If our survey boat floods, two buoyancy blocks, one down each side, have to help keep it up. Each must displace at least 2.7 litres.

Use X forward, Y out from the centreline, Z up. From X 262 to X 545 the hull's section doesn't change: outside, the bottom is at Z 38, the chine at Y 216, and the side slopes out to Y 259 at Z 117, then rises nearly straight. The wall is 2.2 mm and the chine is rounded. A bulkhead's front face stands at X 279. Keep everything inside Y 130 free for battery and tools, and stay under the seam at Z 169.5. Antenna leads in stick-on clips with feet 28 mm wide need a flat surface to run along.

The blocks stay in for the boat's life, in a bilge that can be wet. 200 a year.

The hull's section is constant here, so a straight prism fits and no carving is needed. Closed-cell foam keeps water out even if its skin is damaged. It comes as a bevelled strip, and each block is a length sawn from it.

The length is 256 mm, from X 284 to X 540, which clears the bulkhead by 5 mm and ends before the hull starts to narrow. The section stands on the bottom from Y 140 to Y 208, slopes out to Y 251 at Z 117 and goes straight up to Z 164. The outer face lies about 8 mm inside the hull's outer lines, which clears the wall and the rounded chine. Each block is glued to the hull's bottom over its whole foot, 68 x 256 mm, which holds it down against about 30 N of lift when the boat floods.

That makes 12,090 mm² x 256 mm = 3.1 litres. The flat top is 111 mm wide and carries the clips. The section is symmetrical end to end, so a block turned round fits the other side.

The model, in OpenSCAD:

```openscad
// Foam buoyancy block. Y and Z are the boat's; X is measured from the block's middle, which stands at the boat's X 412.

$fn = 96;

HULL_WALL = 2.2;
BOTTOM_Z = 38;
KNUCKLE_Z = 117;
CHINE_Y = 216;
KNUCKLE_Y = 259;
FOAM_X = [284, 540];
FOAM_Y = 140;
FOAM_TOP = 164;
FLOOR_Z = BOTTOM_Z + HULL_WALL;
FOAM = [
    [FOAM_Y, FLOOR_Z],
    [CHINE_Y - 8, FLOOR_Z],
    [KNUCKLE_Y - 8, KNUCKLE_Z],
    [KNUCKLE_Y - 8, FOAM_TOP],
    [FOAM_Y, FOAM_TOP]
];

module foam() {
    rotate([90, 0, 90])
        linear_extrude(height = FOAM_X[1] - FOAM_X[0], center = true)
            polygon(FOAM);
}

foam();
```
